Two of these stand at the rear of a carrier's welded steel frame and receive the legs of the equipment box. Heights are from the post's foot, which stands on a 38.1 mm square steel beam and must not overhang it.

The leg is a 31.75 mm square aluminium bar that drops in from above and ends at 15 mm. Three M8 bolts run through it from front to rear, at 32.1, 141.1 and 173.1 mm. A sloping rail butts on the front face between 195 and 235 mm, and a cross beam on the inner side at 192 mm.

At the rear a gusset covers the lowest 19 mm, with a 9 mm opening at 9 mm height. Rain runs down the leg and must get out. Count on 1 kN down, the whole loaded box on one leg. Forty a year.

The leg has to go inside and the foot may not overhang, so this is square tube between those two sizes: 38.1 mm outside with a 2.5 mm wall leaves a 33.1 mm bore, 1.35 mm over the bar. S235 welds to the beams and rail around it.

At 235.1 mm long, the top just covers the end of the sloping rail, so that joint can be welded over its full height. The top stays open for the leg.

Three 9 mm holes go through both walls for the bolts. If 1 kN bears on three bolts in two walls, the pressure is 1,000 / (6 x 8 x 2.5) = 8 MPa, so the wall is ample.

The beam closes the foot, and water would stand there and freeze. A 7 mm hole in the rear wall, 9 mm up, drains through the gusset's opening. Its lower edge is 5.5 mm above the foot, so a small puddle remains.

The model, in OpenSCAD:

```openscad
// Rear post. z is the height above the ground, and the foot lies at 294.9; +y is the rear.

$fn = 96;

clear_8 = 9;  // clearance hole for an M8 bolt
large_tube = 50.8;
small_tube = 38.1;
beam_wall = 2.5;
rail_z = 206;
rail_top = rail_z + large_tube;
rear_top = 530;
post_drain_d = 7;
post_drain_h = 9;  // above the foot of a rear post
leg_bolt_zs = [327, 436, 468];
eps = 1;

module rounded_rectangle(w, h, r) {
    offset(r = r)
        square([w - 2 * r, h - 2 * r], center = true);
}

module box_tube(w, h, wall, start, end) {
    translate([0, 0, start])
        linear_extrude(height = end - start)
            difference() {
                rounded_rectangle(w, h, wall + 1);
                rounded_rectangle(w - 2 * wall, h - 2 * wall, 1);
            }
}

// A hole at height z, drilled from the rear face towards -y.
module rear_hole(z, d, depth) {
    translate([0, small_tube / 2 + eps, z])
        rotate([90, 0, 0])
            cylinder(d = d, h = depth + eps);
}

module rear_post() {
    difference() {
        box_tube(small_tube, small_tube, beam_wall, rail_top + small_tube, rear_top);
        for (z = leg_bolt_zs)
            rear_hole(z, clear_8, small_tube + eps);
        // lets out the rain that runs down the leg
        rear_hole(rail_top + small_tube + post_drain_h, post_drain_d, beam_wall + eps);
    }
}

rear_post();
```
